A wading robot's track gearing runs in a greased case behind a 6 mm outer plate. The plate has a 140 mm opening over the intermediate gear. This part closes the opening and carries that gear.

1. Depths are from the plate's outer face. The gear turns between 7 and 17.
2. Its ball bearing, 20 × 42 × 9, lies from 7 to 16. The inner ring rests at 16 on a 25 mm boss with a 9 mm hole.
3. One M8 screw on the axis holds the part. Its thread starts at 21.
4. The gear pushes sideways with up to 4.2 kN.
5. No water may reach the gears, round the edge or along the screw.
6. Nothing stands out beyond the plate.
7. We need 24 a year.

Lid and gear axle can be one piece, since both sit on the same axis and one screw holds both. I turn it from 6061-T6.

The lid is 139.8 mm across and 6 mm thick, flush with the plate. A groove in its rim takes a 2 mm O-ring, which seals against the opening.

A 20 mm stub carries the bearing. A 25 mm shoulder, 1 mm high, clamps the inner ring against the boss, and keeps the lid off the gear. The stub is 8.6 mm long, 0.4 mm shorter than the bearing's width. The ring may be up to 0.12 mm narrower than its 9 mm, so a 9 mm stub would land on the boss first and leave the ring that much play. The other 0.28 mm covers the stub's own length, which may come out 0.2 mm over. The load acts 4.5 mm from the stub's root, and the stub with its 9 mm hole has a section modulus of 753 mm³. That gives 4,200 × 4.5 / 753 = 25 MPa, so aluminium is strong enough.

The screw head is countersunk. A recess in the stub's end, 14 mm across and 1.1 mm deep, holds an O-ring that shuts the screw's path off from the gears. With the 0.4 mm gap at the boss, its 2 mm cord is squeezed into 1.5 mm.

CAD program (CadQuery, mm):

```python
"""Gear cover. The round cover; its stub is the middle gear's axle. z points out of the case, and the plate's outer face lies at z = 18."""

import cadquery as cq

CLEAR = {3: 3.4, 4: 4.5, 5: 5.5, 6: 6.6, 8: 9, 10: 11}  # clearance holes
SUNK_HEAD = 2.24  # ISO 10642, in diameters
LEAD_IN = 0.5  # chamfer on bores, spigots and shaft ends
SEAT_RELIEF = 0.4  # the stub ends so far off the boss, and the shoulder clamps the bearing's inner ring
WIDE_SLIP = 0.2
CORD_GROOVES = {2: (2.6, 1.5), 3: (3.9, 2.3), 4: (5.2, 3.1)}  # wide and deep, by the sealing cord that they squeeze by 23 to 25%


def ring_groove(diameter, cord, z):
    """For an O-ring round a spigot of this diameter, centred at z."""
    width, depth = CORD_GROOVES[cord]
    return (
        cq.Workplane("XY", origin=(0, 0, z))
        .circle((diameter + 1) / 2)
        .circle(diameter / 2 - depth)
        .extrude(width / 2, both=True)
    )


OUTER_PLATE = (331, 337)
SCREW_SEAL = (14, 1.5)  # the recess for an O-ring round each screw that passes the gear room
CASE_FLOOR = 319
COVER_D = 140

top = OUTER_PLATE[1] - CASE_FLOOR

# plate
cover = (
    cq.Workplane("XY", origin=(0, 0, 12))
    .circle((COVER_D - WIDE_SLIP) / 2)
    .extrude(top - 12)
    .edges("%CIRCLE")
    .chamfer(LEAD_IN)
)

# shoulder and stub
cover = (
    cover.faces("<Z").workplane(origin=(0, 0, 12))
    .circle(25 / 2)
    .extrude(1)
    .faces("<Z").edges()
    .chamfer(0.4)
    .faces("<Z").workplane(origin=(0, 0, 11))
    .circle(20 / 2)
    .extrude(11 - (2 + SEAT_RELIEF))
    .faces("<Z").edges()
    .chamfer(LEAD_IN)
)

cover = cover.cut(ring_groove(COVER_D, 2, (12 + top) / 2))

# screw hole and its seal
cover = (
    cover.faces("<Z").workplane(origin=(0, 0, 0))
    .hole(SCREW_SEAL[0], SCREW_SEAL[1] - SEAT_RELIEF)  # its depth counts from the boss
    .faces(">Z").workplane(origin=(0, 0, top))
    .cskHole(CLEAR[8], SUNK_HEAD * 8, 90)
)

result = cover
```
